- Connects the underside of a coin cell to the circuit board in a hand gauge.
- Datum: the cell's axis, and the board's top face as z = 0.
- The cell's minus face is 17.6 mm across. It sits at z = 0.8 with a cell 3.2 mm high, and up to 0.3 mm higher with a thin one.
- A gasket leaves a round window, 16.4 mm across, free on the board. The whole piece must stay inside it.
- Fixed on the board's surface only: the far side carries a sensor, so nothing may pass through.
- About 1 N of contact force with either cell, after many cell changes. The cell is pressed straight down by its cover.
- Damp air possible. 8,000 a year.

With only 0.8 mm under the cell, a flat leaf spring is the natural shape. It is phosphor bronze, 0.25 mm thick and 5 mm wide, blanked, bent and nickel-plated.

A foot of 2.5 x 5 mm is soldered flat on the board, with no legs through it. From there the leaf rises at 7.6° over 11 mm, to 1.7 mm at its free tip, so it meets the cell first with its end. Foot and leaf together are 13.4 mm long and fit the 16.4 mm window.

The rate is 3EI/L³, about 1.6 N/mm. A cell at 0.8 mm presses the tip down by some 0.9 mm, which gives 1.4 N, and a thin cell, 0.3 mm higher, still gets about 1 N. The leaf needs the whole 7.6° for that: at 3.5° its tip would stand at 0.92 mm, where a cell at 0.8 mm presses it down by only 0.12 mm, for 0.2 N, and a thin cell at 1.1 mm stays 0.18 mm clear of it. At 1.4 N the root sees 300 N/mm², which spring-temper bronze stands. The bend has a 2 mm radius, and the tip's corners are rounded so that they don't catch on the cell.

The model, in CadQuery:

```python
"""Minus contact. A foot behind the origin, and a leaf that rises along +x under the cell.

The origin is at the leaf's root, on the board's top face; the cell's axis is at x = 5, y = 0."""

from math import cos, radians, sin, tan
import cadquery as cq

CONTACT_T = 0.25
LEAF_W = 5
LEAF_FOOT = 2.5
LEAF_L = 11
LEAF_RISE = 7.6  # of the free leaf, before a cell presses it down
CONTACT_R = 0.5

rise = radians(LEAF_RISE)
bend_r = 4 * CONTACT_R
bend_x = -bend_r * tan(rise / 2)
bend_z = CONTACT_T / 2 + bend_r
under_r = bend_r + CONTACT_T / 2
upper_r = bend_r - CONTACT_T / 2

# Middle of the leaf's tip, and the step from there to its upper face
tip_x = LEAF_L * cos(rise)
tip_z = CONTACT_T / 2 + LEAF_L * sin(rise)
dx = -CONTACT_T / 2 * sin(rise)
dz = CONTACT_T / 2 * cos(rise)


def on_bend(radius, angle):
    """Point on the bend, at an angle from its start."""
    return (bend_x + radius * sin(angle), bend_z - radius * cos(angle))


leaf = (
    cq.Workplane("XZ")
    .moveTo(-LEAF_FOOT, 0)
    .lineTo(bend_x, 0)
    .threePointArc(on_bend(under_r, rise / 2), on_bend(under_r, rise))
    .lineTo(tip_x - dx, tip_z - dz)
    .lineTo(tip_x + dx, tip_z + dz)
    .lineTo(*on_bend(upper_r, rise))
    .threePointArc(on_bend(upper_r, rise / 2), on_bend(upper_r, 0))
    .lineTo(-LEAF_FOOT, CONTACT_T)
    .close()
    .extrude(LEAF_W / 2, both=True)
)
leaf = (
    leaf.edges()
    .filter(lambda e: abs(e.Length() - CONTACT_T) < 1e-4 and e.Center().x > LEAF_L / 2)
    .fillet(LEAF_W / 2 - 0.5)
)

result = leaf
```
